An outdoor generator set, built 150 times a year, needs the long member of its skid's far side; x runs from one end wall (0) to the other (5340 mm), y outward from the member's upright face, z from the ground. Cross bearers and a fuel-tight tray, its floor's top at z = 119, end on the inner side, while a deck rail lies on top at z = 474 and reaches out to y = 100, two fork tunnels 360 wide and 116 high pass through at x = 2420 and 3470, end plates 6 thick cross above z = 350, and sled toes rise to z = 115 at 60 beyond each end. It takes a crane's pull of 53 kN at x = 2945, M20 ground anchors at x = 400, 1950 and 4600, 36 mm drain sockets at x = 2100 and 2260, z = 410, the tray's drain at x = 4150, and a towing point at each end.

The member has to close the tray, hold the bearers and lead the crane's pull into the skid, so it is one upright web with a sole: an angle of 6 mm S235, 474 high and 106 wide. All openings are laser-cut in the flat, and a single bend follows. It is welded into the skid and painted.

The sole points outward. Turned inward, it would put two of the three anchor bolts under the tray.

The tunnel mouths, 361 wide and 116.5 high, leave 357.5 mm of web above them. Half the crane's pull crosses there: 26,500 / (357.5 × 6) = 12 MPa in shear. The outer 91 mm of the sole runs on below the tunnels. It helps the web in bending, which weighs more than the shear: spread evenly over the 2945 mm to the end, that half of the weight gives 26.4 kNm at the tunnel's middle. Web and sole strip have a section modulus of 252,000 mm³ there, which makes 105 MPa. The shear, with a lever of half the mouth, adds 26,500 × 180.5 / 127,800 = 37 MPa in the web. The sum of 142 MPa stays below the 235 MPa at which S235 yields, even without the deck rail's help.

The tray's drain hole is 26 across with its middle at z = 132. Its lowest point is therefore level with the tray's floor, and the web holds no liquid back. The ends are cut on a slant for the toes, and there is a 62 mm hole near each for towing. A shackle cannot close through it, because the toe's plate stands in the way of its outer leg. Instead, a 60 mm round steel bar goes through this hole and the same one in the near side's member, and is secured at both ends; the slings pull on it close beside the webs, on their inner sides.

CAD program (build123d, mm):

```python
"""Far side member. Web and sole, drawn as on the far side: y = 0 is the web's outer face."""

import math
from build123d import *

def about(size, middle=0):
    """The two ends of a size that is centred on a place."""
    return middle - size / 2, middle + size / 2


LENGTH = 5340
DECK = 480  # top of the skid
NEAR, FAR = SIDES = (-1, 1)  # the far side mirrors the near one
SKID_T, SKID_R = 6, 9
RECESS = 100  # the web stands back from the side
LIP_Z = 350
TOE = 60
TOE_RISE = 115
TOW_X, TOW_Z, TOW_D = 90, 62, 62
FORK_SPAN = 1050
FORK_W = 360
FORK_H = 110
ANCHOR_X, ANCHOR_D = (400, 1950, 4600), 22
DRAIN_X = {"coolant": 2100, "oil": 2260}
DRAIN_Z = 410
DRAIN_SOCKET_D = 36
BUND_Z = (SKID_T + FORK_H, 440)
BUND_DRAIN = (4150, BUND_Z[0] + 16)
TANK_PORT = 24
CORNER_W, NARROW_W, WIDE_W, DOOR_W, POST_W = 535, 525, 940, 835, 220
CHAMBER_X = CORNER_W + NARROW_W
POST_X = CHAMBER_X + WIDE_W + DOOR_W + POST_W / 2
X, Y, Z = Vector(1, 0, 0), Vector(0, 1, 0), Vector(0, 0, 1)
CUT = Mode.SUBTRACT


def plane_y(y):
    """A sketch plane with x to the right and z up."""
    return Plane.XZ.offset(-y)


def block(xs, ys, zs, radius=0, along=None, mode=Mode.ADD):
    """A box between limits; its edges along one axis, or all of them, may be rounded."""
    low, high = zip(*(sorted(limits) for limits in (xs, ys, zs)))
    box = Solid.make_box(*(b - a for a, b in zip(low, high)), Plane(low))
    if radius:
        box = box.fillet(radius, box.edges().filter_by(along) if along else box.edges())
    add(box, mode=mode)


def bosses(places, way, diameter, length, mode=Mode.ADD):
    add([Solid.make_cylinder(diameter / 2, length, Plane(tuple(at), z_dir=way)) for at in places], mode=mode)


def drill(places, way, diameter, depth):
    bosses(places, way, diameter, depth, CUT)


def outline(points, radius=0):
    """A closed outline. A point's third number rounds that corner; radius rounds them all."""
    with BuildSketch() as sketch:
        with BuildLine():
            Polyline(*(point[:2] for point in points), close=True)
        make_face()
        if radius:
            fillet(sketch.vertices(), radius)
        for u, v, corner in (point for point in points if len(point) == 3):
            fillet(sketch.vertices().sort_by_distance((u, v))[0], corner)
    return sketch.sketch


def prism(sketch, axis, limits, mode=Mode.ADD):
    """Extrudes a sketch between two limits; it is drawn in (y, z), (x, z) or (x, y) for the axis X, Y or Z."""
    low, high = sorted(limits)
    plane = Plane.YZ.offset(low) if axis == X else plane_y(low) if axis == Y else Plane.XY.offset(low)
    extrude(plane * sketch, high - low, dir=axis, mode=mode)


def folded(points, t, radius):
    """Section of a bent sheet from the corners of its middle line and the inside radius."""
    ways = [(Vector(b) - Vector(a)).normalized() for a, b in zip(points, points[1:])]
    normals = [Z.cross(way) for way in ways]
    mitres = [normals[0], *((a + b) / (1 + a.dot(b)) for a, b in zip(normals, normals[1:])), normals[-1]]
    turns = [math.copysign(1, a.cross(b).Z) for a, b in zip(ways, ways[1:])]
    with BuildSketch() as sketch:
        with BuildLine():
            faces = {side: [Vector(p) + m * side * t / 2 for p, m in zip(points, mitres)] for side in SIDES}
            for side, face in faces.items():
                FilletPolyline(*face, radius=[radius + t * (turn != side) for turn in turns])
            for end in (0, -1):
                Line(faces[NEAR][end], faces[FAR][end])
        make_face()
    return sketch.sketch


FORK_X = about(FORK_SPAN, POST_X)
TOE_HEEL = TOE + 30


def drain_holes():
    drill([(x, RECESS, DRAIN_Z) for x in DRAIN_X.values()], -Y, DRAIN_SOCKET_D + 0.3, RECESS + SKID_T)


drains = True

mid, bend = SKID_T / 2, SKID_T + SKID_R
across = (-SKID_T, RECESS)
with BuildPart() as member:
    prism(folded([(-mid, DECK - SKID_T), (-mid, mid), (RECESS, mid)], SKID_T, SKID_R), X, (-TOE, LENGTH + TOE))
    for end, way in ((0, 1), (LENGTH, -1)):
        block((end - way * TOE, end + way * SKID_T), across, (LIP_Z, DECK), mode=CUT)
        sled = [(-TOE, 0), (TOE_HEEL, 0), (TOE_HEEL, bend), (TOE - bend, bend), (-TOE, TOE_RISE)]
        prism(outline([(end + way * x, z) for x, z in sled]), Y, across, CUT)
        drill([(end + way * TOW_X, 0, TOW_Z)], -Y, TOW_D, SKID_T)
    for x in FORK_X:
        block(about(FORK_W + 1, x), (-SKID_T, SKID_R), (0, BUND_Z[0] + 0.5), mode=CUT)
    drill([(x, RECESS / 2, 0) for x in ANCHOR_X], Z, ANCHOR_D, SKID_T)
    if drains:
        drain_holes()
        drill([(BUND_DRAIN[0], 0, BUND_DRAIN[1])], -Y, TANK_PORT + 2, SKID_T)

result = member.part
```
